Inside an air cylinder, something soft must end the outward stroke.
- It sits on the front cap: a 22 mm spigot, 1.6 mm long, then a 23 mm bead 0.9 mm long. The shoulder behind the spigot is flat.
- The piston's flat face must come to rest 4 mm from that shoulder.
- The spigot and bead reach 2.5 mm from the shoulder, so the piston may press in by less than 1.5 mm.
- Blow: 16 kg at 200 mm/s, with 828 N of air force still pushing.
- The bore around it is 32 mm; air must pass along its outside.
- It must stay on the cap when the piston leaves, without glue.
- Greased, in dry filtered air. 1,500 a year.

The blow carries 0.32 J, and the air adds more while the stop gives way. In so short a space that needs a hard elastomer: urethane of 95 Shore A. At this volume a ring is lathe-cut from tube, with no mould to pay for.

It is a plain ring, 29 mm outside and 4 mm thick, so the piston meets it 4 mm from the shoulder. I estimate a squeeze of about 0.64 mm, so 0.32 J plus 0.53 J of air work gives a peak of 2.7 kN. Nearly 0.9 mm then remains before metal meets; the squeeze is still to be tested. At the same stiffness, about 4.2 kN/mm, the steady 828 N holds the piston 0.2 mm deep in the ring. It therefore rests at about 3.8 mm, not 4: a small miss. The ring must be about 4.2 mm thick to rest the piston at 4 mm under 828 N; the squeeze test will settle the exact figure. At lower pressure the piston will then stand up to 0.2 mm further from the shoulder, which a soft stop can't avoid.

The hole is 21.3 mm, so the ring is stretched by 0.7 mm on to the spigot and grips behind the bead. Stretching swells the outside to about 29.5 mm, which leaves 1.2 mm all round for air.

The model, in CadQuery:

```python
"""Extend bumper."""

import cadquery as cq

SPIGOT_D = 22
PAD_D, PAD_T = 29, 4  # 16 kg at full speed and pressure squeezes it by about a sixth
GRIP = 0.7  # the ring's hole is stretched this much onto the spigot
hole = SPIGOT_D - GRIP
outer = PAD_D
thickness = PAD_T

result = cq.Workplane("XY").circle(outer / 2).circle(hole / 2).extrude(thickness)
```
